- Provides a true seat for a size 20 profile rail under a welded steel beam. Two rails side by side must lie in one plane.
- Beam: hollow section 120 mm wide with a 5 mm wall; its underside is flat to 50 mm either side of centre.
- Rail: 20 mm wide, 220 mm long, centred 40 mm from the beam's centre. Four M5 screws at 60 mm pitch, the outer ones 20 mm from the ends, reach 7 mm past the rail's foot.
- The beam has clearance holes for the screw tips.
- Beside one rail of each pair, two 14 mm round stops for the carriage stand on the beam. They are centred 17.5 mm from the rail's centre line, toward the beam's centre, and 7 mm from the rail's ends.
- Worst load: with a patient on one foot, a 92 mm long carriage pulls the rail away with about 8 kN and tilts along it with 170 N m.
- 160 a year; dry, indoors.

A welded beam is never flat enough for a pair of rails, and its 5 mm wall is too thin to mill. So I add metal: a strip of S235 flat bar, welded on and then milled together with its neighbour.

It is 20 mm wide like the rail. Centred at 40 mm, its outer edge falls exactly where the beam's flat ends, so a wider strip would overhang the corner radius. The stops stand only 0.5 mm from its inner edge, so the weld along that edge ends 20 mm short of each end.

The finished thickness is 6 mm. Two screws near the carriage share the 8 kN, and the tilting adds 170 / 0.06 = 2.8 kN to one of them. The strip's thread fills about 7/8 of a 5 mm cylinder, so over 6 mm of M5 thread its 6.8 kN make roughly 82 MPa in shear; S235 yields at about 135 MPa. The 7 mm screw tips pass through into the beam's clearance holes. Length and hole pitch follow the rail.

The part in CadQuery (millimetres):

```python
"""Rail strip."""

import cadquery as cq

RAIL_PITCH = 60
SHORT_RAIL = 220
RAIL_STRIP = (20, 6)


def rail_holes(length):
    n = (length - 20) // RAIL_PITCH + 1
    return [RAIL_PITCH * (k - (n - 1) / 2) for k in range(n)]


def make_rail_strip():
    """It is welded under the beam, and then milled flat with its neighbour for a pair of rails. It is drawn upside down: z = 0 lies against the beam, and the rail sits on z = 6."""
    return (
        cq.Workplane("XY")
        .box(SHORT_RAIL, RAIL_STRIP[0], RAIL_STRIP[1], centered=(True, True, False))
        .faces(">Z")
        .workplane(origin=(0, 0, 0))
        .pushPoints([(x, 0) for x in rail_holes(SHORT_RAIL)])
        .hole(5)
    )


result = make_rail_strip()
```
